This housing joins a coil's plunger to the small piston that shifts an air valve's spool. Sizes are in mm from the centre of its joint with the 28 × 40 valve block; "out" is away from the block.
- Piston: 20.6 diameter, 5 thick, stroke 5, axis 2 up. It starts 5 to 10 out. The air behind it must escape.
- Supply, up to 8 bar, enters through the joint 13 below centre.
- The plunger, 8 diameter and on centre, shuts a 1.2 nozzle 17.3 out and lifts 1.2. Air then reaches the piston.
- Core tube: flange 13.5 × 1.5, outer face 23 out, on a 1.5 O-ring. A plate covers that end.
- Hand override: 4.84 shaft from above, 17 out, held by a 1.5 pin 12.5 up and 2.2 aside.
- Two M3 screws pass through, 7.5 aside and 14.5 up or down, in opposite corners.
- Piston reaction: 346 mm² × 0.8 = 277 N.
- Warm from the coil; hosed down.
- 6,000 a year.

Several small air ways meet here, and moulding forms nearly all of them with core pins. PA6 with 30% glass stays stiff beside a warm coil and under the piston's 277 N.

A 21 mm bore, 10 mm deep, takes the piston and its stroke. Supply air runs 12.5 mm in, up a riser and out through the nozzle, which stands 2.3 mm above the plunger room's floor. A 1.5 mm hole leads from that room to the piston. A shallow slot in the joint face vents the piston's other side.

The riser's core leaves the underside open. A pressed 3 mm steel ball shuts it, in a seat drilled to 2.95 mm so that it stays tight when the nylon is warm and damp.

Pockets from both ends leave outer walls and a middle floor of about 2.2 mm, so the moulding cools evenly. Ribs tie the round bosses to the walls. The override's bore widens outward for draft, and its pin hole is drilled from the coil's end, where the plate shuts the pin in.

CAD program (CadQuery, mm):

```python
"""Pilot housing. X points out from the valve block and Z up; the centre of the joint is at (33, -14, 0)."""

from math import radians, tan
import cadquery as cq

SIDES = (1, -1)
TWIST_POINT = 118
BLOCK_END = 33
BLOCK_T = 28
BLOCK_H = 40
PILOT_END = 56
SHELL = 2.2
MID_Y = -BLOCK_T / 2
SPOOL_Z = 2
CHAMBER_PITCH = 10
FEED_Z = -13
SPOOL_STROKE = CHAMBER_PITCH / 2
SPOOL_NOSE = BLOCK_END + SPOOL_STROKE
PILOT_BORE, PILOT_T = 21, 5
WALL_CORNER_R, RIB_CORNER_R = 1.3, 0.68  # inside the pilot housing
PILOT_FLOOR, RISER_X, PLUNGER_FLOOR, OVERRIDE_X, NOZZLE_X = SPOOL_NOSE + PILOT_T, 45.5, 48, 50, 50.3
PLUNGER_ROOM = 10
TUBE_FLANGE_D, TUBE_FLANGE_L = 13.5, 1.5
TUBE_SEAT = PILOT_END - TUBE_FLANGE_L - 1.2
OVERRIDE_D = 5
OVERRIDE_TIP = 2.3
OVERRIDE_NECK = 5.5
OVERRIDE_KEEP_D, OVERRIDE_KEEP_Z = 2.8, 12.5  # root diameter, middle
END_SCREWS = [(MID_Y + s * 7.5, s * 14.5) for s in SIDES]
FEED_D = 3
BALL_D = 3
ORIFICE_D = 1.2
RISER = [(1.25, -BLOCK_H / 2), (0.95, 1)]  # cored, and shut by a pressed ball
KEEPER_D, KEEPER_L = 1.5, 10


def level(z, x=0, y=0):
    return cq.Plane((x, y, z), (1, 0, 0), (0, 0, 1))


def across(x, y=0, z=0):
    return cq.Plane((x, y, z), (0, 1, 0), (1, 0, 0))


def revolved(points, on):
    """Revolves a closed (radius, height) outline about the normal of a plane."""
    half = cq.Plane(on.origin, on.xDir, on.yDir * -1)
    return cq.Workplane(half).polyline(points).close().revolve(360, (0, 0, 0), (0, 1, 0))


def turned(profile, on):
    return revolved([(0, profile[0][1]), *profile, (0, profile[-1][1])], on)


def boss(on, d, height, draft=0):
    """A round boss or pocket that narrows away from its plane."""
    return turned([(d / 2, 0), (d / 2 - abs(height) * tan(radians(draft)), height)], on)


def drilled(on, d, depth):
    """A hole with the point of a twist drill."""
    point = d / 2 * tan(radians(90 - TWIST_POINT / 2))
    return revolved([(0, 0), (d / 2, 0), (d / 2, depth), (0, depth + point)], on)


def end_hollow(r, z, width, top_width, screw_boss):
    """What is cored out of an end piece, between its wall, its screw bosses and a round boss on an upright rib."""
    corner = cq.Workplane("XY").rect(2 * screw_boss, 2 * screw_boss).offset2D(screw_boss).val()
    shape = (
        cq.Sketch()
        .push([(MID_Y, 0)])
        .rect(BLOCK_T - 2 * SHELL, BLOCK_H - 2 * SHELL)
        .push([(MID_Y, z)])
        .circle(r, mode="s")
        .push([(MID_Y, -BLOCK_H / 4)])
        .rect(width, BLOCK_H / 2, mode="s")
        .push([(MID_Y, BLOCK_H / 4)])
        .rect(top_width, BLOCK_H / 2, mode="s")
        .push([(y + s * screw_boss, z + s * screw_boss) for s, (y, z) in zip(SIDES, END_SCREWS)])
        .face(corner, mode="s")
        .reset()
        .clean()
    )
    return [face for face in shape.faces().vals() if face.Area() > 5]


def pilot_pockets(hollow, depth):
    """The drafted pockets in one face of the pilot housing, with every corner rounded."""
    outlines = [
        outline
        for face in hollow
        for core in face.outerWire().offset2D(-RIB_CORNER_R)
        for outline in core.offset2D(RIB_CORNER_R)
    ]
    pockets = (
        cq.Workplane("XY")
        .add(outlines)
        .toPending()
        .extrude(depth, taper=0.6)
        .faces(">Z")
        .edges()
        .fillet(SHELL / 4)
    )
    walls = (
        cq.Workplane(level(0, MID_Y))
        .rect(BLOCK_T - 2 * SHELL - 2 * WALL_CORNER_R, BLOCK_H - 2 * SHELL - 2 * WALL_CORNER_R)
        .offset2D(WALL_CORNER_R)
        .extrude(depth, taper=0.6)
        .faces(">Z")
        .edges()
        .fillet(SHELL / 2)
    )
    return pockets.intersect(walls).val()


def pilot_moulding():
    part = (
        cq.Workplane(across(BLOCK_END, MID_Y))
        .rect(BLOCK_T - 2 * 1.5, BLOCK_H - 2 * 1.5)
        .offset2D(1.5)
        .extrude(PILOT_END - BLOCK_END, taper=0.6)
    )
    piston_side = pilot_pockets(end_hollow(PILOT_BORE / 2 + 1.8, SPOOL_Z, 5.8, SHELL, 3.2), PILOT_FLOOR - BLOCK_END)
    coil_side = pilot_pockets(end_hollow(TUBE_FLANGE_D / 2 + 1.6, 0, 5.2, 9, 3.5), PILOT_END - PILOT_FLOOR - SHELL)
    part = (
        part.cut(piston_side.moved(cq.Location(across(BLOCK_END))))
        .cut(coil_side.mirror("XY").moved(cq.Location(across(PILOT_END))))
        .cut(boss(across(BLOCK_END, MID_Y, SPOOL_Z), PILOT_BORE, PILOT_FLOOR - BLOCK_END, 0.55))
        .cut(boss(across(BLOCK_END, MID_Y, SPOOL_Z), PILOT_BORE + 1.2, 1.2, 30))  # leads the O-ring past the vent
        .cut(boss(across(BLOCK_END, MID_Y, FEED_Z), FEED_D - 0.2, RISER_X - BLOCK_END, 0.6))
        .cut(turned(RISER, level(0, RISER_X, MID_Y)))
        .cut(boss(across(NOZZLE_X, MID_Y), ORIFICE_D, RISER_X - NOZZLE_X, 0.6))
    )
    plunger_room = [
        (1.2, NOZZLE_X),
        (2, PLUNGER_FLOOR),
        (PLUNGER_ROOM / 2 - 0.1, PLUNGER_FLOOR),
        (PLUNGER_ROOM / 2, TUBE_SEAT),
        (TUBE_FLANGE_D / 2 + 0.05, TUBE_SEAT),
        (TUBE_FLANGE_D / 2 + 0.1, PILOT_END),
    ]
    part = part.cut(turned(plunger_room, across(0, MID_Y)))
    part = part.cut(boss(across(PILOT_FLOOR, MID_Y - 3.8), 1.5, PLUNGER_FLOOR - PILOT_FLOOR))
    for y, z in END_SCREWS:
        part = part.cut(boss(across(BLOCK_END, y, z), 3.8, PILOT_END - BLOCK_END, 0.6))
    override = [
        (1.8, OVERRIDE_TIP),
        (1.8, OVERRIDE_NECK - 0.2),
        (OVERRIDE_D / 2 - 0.03, OVERRIDE_NECK - 0.2),
        (OVERRIDE_D / 2 + 0.11, BLOCK_H / 2),
    ]
    part = part.cut(turned(override, level(0, OVERRIDE_X, MID_Y)))
    vent = cq.Workplane("XY", origin=(BLOCK_END, -BLOCK_T, 0)).box(1.2, BLOCK_T, 4)  # behind the pilot piston
    return part.cut(vent)


# the plate shuts the pin in
keeper_at = (PILOT_END, MID_Y + (OVERRIDE_KEEP_D + KEEPER_D) / 2 + 0.02, OVERRIDE_KEEP_Z)
keeper_hole = drilled(cq.Plane(keeper_at, (0, 1, 0), (-1, 0, 0)), KEEPER_D, KEEPER_L + 0.3)
ball_seat = drilled(level(-BLOCK_H / 2, RISER_X, MID_Y), BALL_D - 0.05, 4)  # stays tight in warm, damp nylon

result = pilot_moulding().cut(keeper_hole).cut(ball_seat)
```
